In a coil winder, a 6 mm plate carrying a 2.6 kg motor stands parallel to a 10 mm side plate, with 102 mm between their facing sides, and four equal posts at the corners of an 88 × 96 mm rectangle must join them. At the side plate each post is held through a slot 10 mm wide and 20 mm long, along which it slides by 10 mm to tension the belt and is then locked by an M8 screw from outside the cabinet; at the motor plate it meets a 9 mm hole. The belt pulls the motor plate sideways with up to 250 N close to that plate, and passes 16 mm from the axis of the nearest posts. With four in each machine, 2,000 are needed a year.

The posts set the distance between two plates and must keep them parallel under belt pull. Each is a plain round bar of 6061, turned to 102 mm, faced at both ends and anodised.

The diameter is 20 mm because the end has to bridge a 10 mm slot. It bears on about 4.5 mm each side inside its chamfer, and slides there when the belt is tensioned. The belt still passes 6 mm away.

Stiffness follows from that size. With both ends held square, four posts give way by 250 × 102³ / (4 × 12 × 69,000 × 7,854) = 0.01 mm.

Each end has an M8 thread 24 mm deep, three times the screw's diameter, which suits aluminium. Both ends are alike, so a post can go in either way round.

The model, in OpenSCAD:

```openscad
// Motor post.

$fn = 96;

CAB_W = 310;
CAB_T = 2;
PLATE_T = 10;
RIGHT_X = CAB_W - CAB_T - PLATE_T;
MOTOR_X = 190;
MOTOR_PLATE_T = 6;
MOTOR_POST_D = 20;
MOTOR_POST_TAP = 24;
MOTOR_POST_L = RIGHT_X - MOTOR_X - MOTOR_PLATE_T;

eps = 0.01;

// Round bar along z with chamfered ends.
module turned(d, length, c = 0.5) {
    rotate_extrude()
        polygon([
            [0, 0],
            [d / 2 - c, 0],
            [d / 2, c],
            [d / 2, length - c],
            [d / 2 - c, length],
            [0, length]
        ]);
}

// Hole that goes in against z.
module drill(d, depth) {
    translate([0, 0, -depth])
        cylinder(d = d, h = depth + eps);
}

module motor_post() {
    difference() {
        turned(MOTOR_POST_D, MOTOR_POST_L);
        rotate([180, 0, 0])
            drill(8, MOTOR_POST_TAP);
        translate([0, 0, MOTOR_POST_L])
            drill(8, MOTOR_POST_TAP);
    }
}

motor_post();
```
